A water cannon turns on two like swivels. Each has an aluminium housing, open at one end, that needs a cover. The datum is the housing's end face, outward positive.
- Housing: 150 across, bore 126.
- Bearing 90 × 116 × 13 lies from −11 to +2. It pushes outward with 6.4 kN, 10.2 kN at test, and sideways with up to 12.4 kN from the jet's recoil.
- A shaft of 97 passes through; rain and run-off must stay out, with an O-ring 97 × 2.5.
- Six M6 screws come through the housing on a 138 circle, at 60 to 280 degrees in steps of 44, and end at +9.5.
- A lug on the shaft sweeps past at +11. It must be stopped by two M6 screw heads at 82 and 214 degrees on the same circle.
- 200 a year.

The cover is what keeps the bearing, and so the barrel, from being blown off by the water. Its outer ring rests on a shoulder from 108 to 115.99 across: 10.2 kN on 1,410 mm² is 7 MPa. Aluminium 6061 is ample, and it expands with the housing.

All of it is round, so it is turned from hollow bar. A flange 150 across and 10 thick leaves 1 mm under the lug. It is tapped right through, which gives each tie screw 9.5 mm of thread, 1.6 diameters. The two stop screws fall midway between tie screws, where the metal is whole.

A skirt of 125.88 reaches 11 into the housing, centres the cover and holds the bearing in a press seat of 115.99. Its 5 mm wall passes the recoil on at 8 MPa.

The shaft's bore is 98. A groove of 101.4, 3.4 wide, squeezes the O-ring by only 0.3, so it wipes without much drag. It seals the shaft alone: with the rest put together dry, rain would creep in under the flange and down the through threads. So the flange goes on in liquid gasket, spread right round between the screws and the housing's bore, and all eight screws in thread locker. Whoever takes the cover off cleans the joint and the threads, and seals them afresh.

The model, in CadQuery:

```python
"""Swivel cover. Holds the four-point bearing, which takes the water's thrust, and an O-ring 97 x 2.5 that keeps run-off out. z runs outward; the housing's end face, the brief's datum, is at z = 58."""

import math
import cadquery as cq

SWIVEL_D = 150
SWIVEL_H = 58
SWIVEL_ROOM = 126
SWIVEL_PCD = 138
SWIVEL_COVER_T = 10
SWIVEL_BEARING_ZS = (4, 47)
PILOT_PLAY = 0.12
STOP_ANGLES = (82, 214)
FINE_SEAL_WIDTH = 3.4
BEARING_PRESS = 0.01
BEARINGS = {"6001": (12, 28, 8), "6002": (15, 32, 9), "6204": (20, 47, 14), "6208": (40, 80, 18), "6818": (90, 115, 13), "K09013": (90, 116, 13)}


def polar(length, angle):
    return length * math.cos(math.radians(angle)), length * math.sin(math.radians(angle))


def ring(pcd, count, start=0, span=360):
    return [polar(pcd / 2, start + k * span / count) for k in range(count)]


def seat_for(size):
    """The bore that takes a bearing's outer ring, N7."""
    return BEARINGS[size][1] - BEARING_PRESS


SWIVEL_SCREWS = ring(SWIVEL_PCD, 6, 60, 264)  # 60 to 280 degrees, in steps of 44
SHOULDER_D = 97
STOP_SCREWS = [polar(SWIVEL_PCD / 2, angle) for angle in STOP_ANGLES]
COVER_SEAL_Z = SWIVEL_H + SWIVEL_COVER_T - 3.5

seat, width, pilot, bore = seat_for("K09013"), BEARINGS["K09013"][2], SWIVEL_ROOM - PILOT_PLAY, SHOULDER_D + 1
low, step, top = SWIVEL_BEARING_ZS[1], SWIVEL_BEARING_ZS[1] + width, SWIVEL_H + SWIVEL_COVER_T
a, b, root = COVER_SEAL_Z + FINE_SEAL_WIDTH / 2, COVER_SEAL_Z - FINE_SEAL_WIDTH / 2, SHOULDER_D + 4.4

# The half section through (diameter, z), chamfers included
outside = [
    (seat, low + 0.5), (seat + 1, low),
    (pilot - 2, low), (pilot, low + 1),
    (pilot, SWIVEL_H),
    (SWIVEL_D - 1, SWIVEL_H), (SWIVEL_D, SWIVEL_H + 0.5),
    (SWIVEL_D, top - 0.5), (SWIVEL_D - 1, top),
]
inside = [
    (bore + 1, top), (bore, top - 0.5),
    (bore, a), (root, a), (root, b), (bore, b),
    (bore, step + 1), (108, step + 1), (108, step), (seat, step),
]

# Against rain the flange goes on in liquid gasket, right round inside the screws, and all eight screws in thread locker; neither is drawn
result = (
    cq.Workplane("XZ")
    .polyline([(d / 2, z) for d, z in outside + inside])
    .close()
    .revolve(360, (0, 0), (0, 1))
    .faces(">Z")
    .workplane(origin=(0, 0, top))
    .pushPoints(SWIVEL_SCREWS + STOP_SCREWS)
    .hole(6, SWIVEL_COVER_T)
)
```
